A centrifuge cools its samples in a steel bowl with a refrigerant coil soldered round it. Design the insulation between this cold assembly and the housing. Heights are from the bowl's inner floor, radii from its axis.

- Bowl: 183 mm outside radius, 1 mm thick, with a 70 mm hole in its floor. Its rim reaches 194 mm radius at 152 mm height, and must touch no other metal.
- Coil: four turns of 8 mm tube at 187 mm radius, climbing from 48 to 136 mm at 22 mm a turn. It is fed from below, by a tube that comes up 187 mm to the left of the axis and 30 mm behind it. No moist air may reach it.
- Guard ring outside: 201 mm inner radius. The deck's underside is at 155 mm.
- The insulated bowl is lowered into the ring from above.
- The suction line leaves on the left, 30 mm in front of the axis, at 136 mm, through a notch open at the ring's top, and continues in lagging 26 mm across.
- A temperature probe needs a 6.5 mm hole, 70 mm in front of the axis.
- The motor's shoulder is 33 mm below the floor, and cooling air must pass over it.
- Bowl at 4 °C, room at 23 °C; 800 a year.

Cut sheets would leave air between the turns of the coil, and water would condense and freeze there. I foam closed-cell polyurethane straight onto bowl and coil in a shut mould, so that it fills every gap.

Outside the coil's turns there is room for 8 to 9 mm of foam. Under the floor I use 16 mm, which leaves 16 mm for air above the motor. With a conductivity of 0.025 W/m K, the floor then lets in 0.025 x 0.10 x 19 / 0.016 = 3 W from air at 23 °C.

The foam wraps the bowl's rim and rises 3 mm above it to the deck. It also fills nearly 6 of the 7 mm between rim and guard ring, so the cold metal has no bridge to the housing.

The mould parts at the height of the suction line, where the jacket is widest, at 199.95 mm radius. From there it tapers both ways for release, down to 198.5 mm at the bottom, and the taper leaves more room for glue in the ring. A short boss carries the foam out through the notch to meet the lagging.

At its widest, the jacket has 1.05 mm to spare in the ring. A close fit, with 0.05 mm, wouldn't do: a coat of paint fills that, and a rolled ring of this size is easily 0.5 mm out on the radius, so the jacket would jam on its way down. A gap-filling glue takes up the difference, and a mandrel from below centres and carries the bowl until the glue has set. That still leaves 8 mm of foam outside the coil.

The model, in build123d:

```python
"""Insulation. Closed-cell polyurethane, foamed onto bowl and evaporator, so that no air reaches them."""

from build123d import *

DOWN = (0, 0, -1)
LEFT = (-1, 0, 0)
BACK = (0, 1, 0)
CUT = Mode.SUBTRACT
SHEET = 2
DECK_Z = 316
CX, CY = 88, 362
BOWL_R, BOWL_T, BOWL_H, BOWL_CORNER, BOWL_LIP, BOWL_HOLE = 182, 1, 152, 40, 8, 70
BOWL_RIM, RIM_GAP = 194, 3  # the cold rim ends in the foam, clear of guard ring and deck
BOWL_Z = DECK_Z - SHEET - RIM_GAP - BOWL_H
GUARD_R = 201
JACKET_FLOOR = 16
PROBE_R = 70
PROBE_HOLE = 6.5
PIPE_D = 8
PIPE_BEND = 18
COIL_R = BOWL_R + BOWL_T + PIPE_D / 2
COIL_Z = 207
COIL_PITCH = 22
COIL_TURNS = 4
COIL_LEAD = 12  # straight tube at each end of the coil, for the bender's clamp
COIL_END = PIPE_BEND + COIL_LEAD
COIL_INLET = (CX - COIL_R, CY + COIL_END)
STUB_Y = CY - COIL_END
SUCTION = (COIL_INLET[0] - PIPE_BEND, STUB_Y, COIL_Z + COIL_TURNS * COIL_PITCH)  # where the line leaves the foam
LAGGING_D = 26


def rods(d, z0, z1, points=((0, 0),), plane=Plane.XY, d1=None):
    """Cylinders, or cones from d to d1, that stand square to a plane at points of it."""
    seats = [Plane(plane.from_local_coords((x, y, z0)), plane.x_dir, plane.z_dir) for x, y, *_ in points]
    return [Solid.make_cone(d / 2, d1 / 2, z1 - z0, s) if d1 else Solid.make_cylinder(d / 2, z1 - z0, s) for s in seats]


def rounded(points):
    """A face from corners (x, y) or (x, y, radius)."""
    face = Face(Wire.make_polygon([p[:2] for p in points]))
    for x, y, radius in (p for p in points if len(p) == 3):
        face = face.fillet_2d(radius, [face.vertices().sort_by_distance((x, y, 0))[0]])
    return face if face.normal_at().Z > 0 else -face


def turned(profile, solid=False):
    """A profile of (r, z) corners revolved about z; solid closes it on the axis."""
    with BuildPart() as body:
        with BuildSketch(Plane.XZ):
            add(rounded([(0, profile[0][1]), *profile, (0, profile[-1][1])] if solid else profile))
        revolve()
    return body.part


def coil_room():
    """What the evaporator and its solder fillets take up in the foam."""
    r, z = PIPE_D / 2, COIL_Z - BOWL_Z
    top = z + COIL_TURNS * COIL_PITCH
    section = Pos(-COIL_R, 0, z) * (Plane.XZ * rounded([(r + 1, -r), (r + 1, r), (-r, r, r - 1), (-r, -r, r - 1)]))
    half = Solid.sweep(section, Rot(0, 0, 180) * Edge.make_helix(COIL_PITCH, COIL_PITCH / 2, COIL_R, (0, 0, z)), is_frenet=True)
    turns = [Pos(0, 0, i * COIL_PITCH / 2) * Rot(0, 0, 180 * i) * half for i in range(2 * COIL_TURNS)]
    leads = [Solid.extrude(section, (0, COIL_LEAD, 0)), Solid.extrude(Pos(0, 0, top - z) * section, (0, -COIL_LEAD, 0))]
    elbows = [Solid.revolve(Face(Wire.make_circle(r, Plane((-COIL_R, y, h), z_dir=BACK))), 90, axis) for y, h, axis in (
        (COIL_LEAD, z, Axis((0, COIL_LEAD, z - PIPE_BEND), LEFT)), (-COIL_LEAD, top, Axis((-COIL_R - PIPE_BEND, -COIL_LEAD, 0), DOWN)))]
    return turns + leads + elbows + rods(PIPE_D, -BOWL_T - JACKET_FLOOR, z - PIPE_BEND, [(-COIL_R, COIL_END)])


def jacket_form():
    """The foam's outside, widest where the suction line leaves it; even there it clears the guard ring by 1 mm, for paint, glue and the ring's error."""
    t, lip, under, top, out = BOWL_T, BOWL_R + BOWL_LIP, -BOWL_T - JACKET_FLOOR, BOWL_H + RIM_GAP, SUCTION[2] - BOWL_Z
    with BuildPart() as form:
        add(turned([(BOWL_HOLE / 2, -t), (BOWL_R + t, -t, BOWL_CORNER + t), (BOWL_R + t, BOWL_H - t, BOWL_LIP - t), (BOWL_RIM, BOWL_H - t), (BOWL_RIM, BOWL_H),
                    (lip, BOWL_H), (lip, top), (GUARD_R - 1.25, top), (GUARD_R - 1.05, out), (GUARD_R - 2.5, under, 3), (BOWL_HOLE / 2 + 0.3, under)]))
        with BuildSketch(Plane.XY.offset(out)):  # meets the lagging
            with Locations((SUCTION[0] - CX, -COIL_END)):
                Rectangle(11, LAGGING_D, align=(Align.MIN, Align.CENTER))
        extrude(amount=LAGGING_D / 2, both=True, taper=1)
        add(rods(PROBE_HOLE + 0.6, under, -t, [(0, -PROBE_R)], d1=PROBE_HOLE), mode=CUT)
    return form.part


with BuildPart() as jacket:
    add(jacket_form())
    for room in coil_room():
        add(room, mode=CUT)

result = jacket.part
```
